Design the block that grips a drone's arm, a drawn aluminium tube of 18 mm outside and 0.8 mm wall, midway between two plates 24 mm apart. Two M3 bolts pass through plates and block, 12.5 mm to each side of the tube's axis. Rotor thrust loads a block with up to 172 N across the tube, and the tube must neither turn nor slide; where a key is wanted, its upper wall has a 2.05 mm hole in the middle of the block. Neighbouring electronics leave 32 mm across the arm. The same block also carries equipment further out on the arms, which makes 15 a craft and 300 a year.

A thin tube needs an even grip that cannot crush it. The block is milled from 6061-T6 bar, 31 x 24 x 7 mm, and its 18.03 mm bore is reamed so that the tube slides in freely.

A 0.6 mm slit runs from the bore to one side, across one of the two bolts. That bolt both holds the plates and closes the clamp. Closing the slit fully shrinks the bore by 0.6 / 3.14 = 0.19 mm, which takes up the play and some undersize in the tube. Then the lips meet and stop the squeeze.

Friction alone would let a knock turn the tube. An M3 thread through the 3 mm of metal above the bore takes a dog-point screw that enters the hole in the tube.

The 3.4 mm bolt holes leave 1.8 mm to the bore and to both faces, and 1.3 mm to the ends. Chamfers of 0.3 mm at the bore's mouths guide the tube in.

The model, in build123d:

```python
"""Root clamp."""

from functools import cache
from build123d import *

M3 = 3
M3_FREE = 3.4
EDGE = 0.3
TUBE_D = 18
CLAMP_H, CLAMP_T = 12, 7  # half the height of a clamp; its width
SLIT_W, CLAMP_PLAY = 0.6, 0.03  # a slit closes before its tube yields; the bore's play while the screw is slack
ROOT_CLAMP_L = 31
ROOT_BOLT_Y = 12.5
TIP_EYE_D = 5


def pierce(points, d):
    """Round holes in the open sketch."""
    with Locations(*points):
        Circle(d / 2, mode=Mode.SUBTRACT)


def lead_ins(d, *places):
    """Chamfers on the mouths of a bore in the open part, in the faces at these places."""
    with Locations(*places):
        Cone(d / 2, d / 2 + EDGE, EDGE, align=(Align.CENTER, Align.CENTER, Align.MAX), mode=Mode.SUBTRACT)


def collar(length, bolt_y, slit_w, eyes=()):
    """A block about the tube's axis (x), slit toward +y; one of its two bolts draws the slit shut. The thread on top takes a dog-point screw."""
    with BuildPart() as block:
        with BuildSketch(Plane.YZ) as outline:
            Rectangle(length, 2 * CLAMP_H)
            fillet(outline.vertices(), 1)
            pierce([(0, 0)], TUBE_D + CLAMP_PLAY)
            Rectangle(length, slit_w, align=(Align.MIN, Align.CENTER), mode=Mode.SUBTRACT)
            if eyes:
                pierce(eyes, TIP_EYE_D)
        extrude(amount=CLAMP_T / 2, both=True)
        lead_ins(TUBE_D + CLAMP_PLAY, *[Location((s * CLAMP_T / 2, 0, 0), (0, 90 * s, 0)) for s in (1, -1)])
        with Locations((0, bolt_y), (0, -bolt_y)):
            Hole(M3_FREE / 2)
        with Locations((0, 0, CLAMP_H)):
            Hole(M3 / 2, CLAMP_H / 2)
    return block.part


@cache
def make_root_clamp():
    return collar(ROOT_CLAMP_L, ROOT_BOLT_Y, SLIT_W)


result = make_root_clamp()
```
